Two of these lugs, 12 mm apart, anchor a winch rope to the cross tube of a tipping cradle.

Everything is measured from the tube's centre with the cradle down. The tube is 60.3 mm steel. An M12 bolt through both lugs holds the rope's thimble, 34 mm across, at 57 mm forward and 57 up. A rope roller, 60 mm across, has its axis 118 forward and 16 up; stay clear of it.

The rope leaves forward and 55 degrees downward. If the driver keeps winding once the cradle is home, the winch stalls at 15.6 kN, shared by the two lugs. The lugs must survive that. They are galvanised with the cradle. Annual need: 300.

The bolt is 80 mm from the tube's centre, on a line 45 degrees up, and the stalled rope pulls almost square to that line. So the lug is a short beam and needs depth at the tube.

I cut it from 6 mm S235 by laser. Where it leaves the tube it is 57 mm deep, and 7.8 kN on a 50 mm lever gives about 120 MPa against 235. It tapers to 34 mm at a rounded end, which clears the roller by about 24 mm.

The root is a 60.3 mm arc that wraps some 115 degrees of the tube, giving a long weld and setting the lug's distance from the tube's centre. The lug can still turn round the tube and slide along it, so a jig holds the pair for welding, with a 12 mm spacer between them and a pin through both bolt holes, 45 degrees up. The 13 mm bolt hole has 11.5 mm of steel beyond it. The pair is welded to the tube and galvanised with it.

CAD program (OpenSCAD, mm):

```openscad
// Rope lug, drawn from the tube's centre with x toward the bolt; on the cradle, x points forward and 45 degrees up.

$fn = 96;

PLATE = 6;
M12_HOLE = 13;
CROSS_D = 60.3;
ROPE_LUG = 80;
END_R = 17;
eps = 0.01;

module outline() {
    hull() {
        // rounded at the bolt end
        offset(r = END_R)
            offset(delta = -END_R)
                polygon([[16, -31], [ROPE_LUG + 18, -17], [ROPE_LUG + 18, 17], [16, 31]]);
        // sharp corners at the tube end
        polygon([[16, -31], [ROPE_LUG, 0], [16, 31]]);
    }
}

module hole(d) {
    cylinder(h = PLATE + 2 * eps, d = d, center = true);
}

module lug() {
    difference() {
        linear_extrude(height = PLATE, center = true)
            outline();
        hole(CROSS_D);
        translate([ROPE_LUG, 0, 0])
            hole(M12_HOLE);
    }
}

lug();
```
